A crank lifts the rubber pad of a vacuum stand, and this piece links the two. Measure from the centre of the pad's steel plate, on its top face: two pips, 4 mm across and 0.8 mm high, stand at x = ±12 mm for locating, and the piece is spot welded to the plate. The crank is a 6 mm rod along x, straight for 29 mm either side of centre. Released, its axis is at y = 0.6 mm, z = 14.8 mm; it then swings on a 3 mm radius about y = 0, z = 17.75 mm, through y = −3 mm, to a point 5.9 mm higher. It pulls up with 360 N, and bends least when loaded far from its middle. The pad must slide on and off the crank along y, without tools. The stand leaves 27 mm of height within 30 mm of the centre. Yearly need: 50,000.

To load the rod near its ends, the piece is a U with two ears, 56 mm over the outside, which still sit on the crank's straight part. It is 2 mm DC01, pierced, bent and cut off in a progressive die; soft bare steel bends and spot welds well.

Each ear is a hook open towards −y, so the pad slides on sideways. The slot is 8 mm high and leaves 0.8 mm beside the rod at both ends of its sideways travel. The roof stands 0.1 mm above the released rod, so lifting starts almost at once. A 1 mm nose at the mouth keeps the rod from slipping out.

The post behind the slot is 6.5 mm wide. When locked, with 180 N per ear acting 7 mm from its middle, it sees about 105 MPa. Two 4.2 mm holes in the flat base fit the pips.

CAD program (FreeCAD, mm):

```python
"""Lug."""

import FreeCAD as App
import Part
from FreeCAD import Vector
from math import cos, radians, sin

PAD_T = 4
HOLLOW_H = 1.5
PLATE_T = 1.5
PIP_D = 4
PIP_X = 12
PIP_PLAY = 0.1
LUG_SPAN, LUG_W, LUG_T, LUG_BEND_R = 56, 22, 2, 1.5
HOOK_H, HOOK_ARM, HOOK_NOSE = 8, 6, 1  # the slot, the arm over it, and the nose that keeps the crank in
HOOK_PLAY, HOOK_TOP_PLAY = 0.8, 0.1  # beside and over the released crank
SHAFT_H = 18
ROD_D = 6
THROW = 3
REST = 12.4  # the released crank stands this many degrees from its lowest point, toward +y
PLATE_Z = HOLLOW_H + (PAD_T - PLATE_T) / 2
SHAFT_Z = PAD_T + SHAFT_H
LUG_Z = PLATE_Z + PLATE_T
CRANK_Y, CRANK_DROP = THROW * sin(radians(REST)), THROW * cos(radians(REST))
HOOK_TOP = SHAFT_Z - CRANK_DROP + ROD_D / 2 + HOOK_TOP_PLAY - LUG_Z
LUG_H = HOOK_TOP + HOOK_ARM


def ear_corners():
    """The corners of the lug's ear as y, z and radius, from its back over the top and through the hook, which opens toward -y."""
    edge, back, front = LUG_W / 2, CRANK_Y + ROD_D / 2 + HOOK_PLAY, -THROW - ROD_D / 2 - HOOK_PLAY
    nose, floor = HOOK_TOP - HOOK_NOSE, HOOK_TOP - HOOK_H
    return [(edge, LUG_H, 4), (-edge, LUG_H, 4), (-edge, nose, 2), (front, nose, 1), (front + 1.5, HOOK_TOP, 2),
            (back, HOOK_TOP, ROD_D / 2), (back, floor, ROD_D / 2), (-edge, floor, 2)]


def edge_at(shape, x, y, z):
    """The edge of the shape whose middle is nearest to the point."""
    point = Vector(x, y, z)
    return min(shape.Edges, key=lambda e: e.CenterOfMass.distanceToPoint(point))


outline = [(-LUG_W / 2, 0), (LUG_W / 2, 0)] + [(y, z) for y, z, _ in ear_corners()]
points = [Vector(-LUG_SPAN / 2, y, z) for y, z in outline]
lug = Part.Face(Part.makePolygon(points + points[:1])).extrude(Vector(LUG_SPAN, 0, 0))
for y, z, radius in ear_corners():
    lug = lug.makeFillet(radius, [edge_at(lug, 0, y, z)])
lug = lug.makeFillet(LUG_BEND_R + LUG_T, [edge_at(lug, x, 0, 0) for x in (-LUG_SPAN / 2, LUG_SPAN / 2)])

inside_x = LUG_SPAN / 2 - LUG_T
inside = Part.makeBox(2 * inside_x, 2 * LUG_W, 2 * LUG_H, Vector(-inside_x, -LUG_W, LUG_T))
inside = inside.makeFillet(LUG_BEND_R, [edge_at(inside, x, 0, LUG_T) for x in (-inside_x, inside_x)])

pip_holes = [Part.makeCylinder(PIP_D / 2 + PIP_PLAY, LUG_T, Vector(x, 0, 0)) for x in (-PIP_X, PIP_X)]

result = lug.cut(inside).cut(pip_holes)
Part.show(result)
```
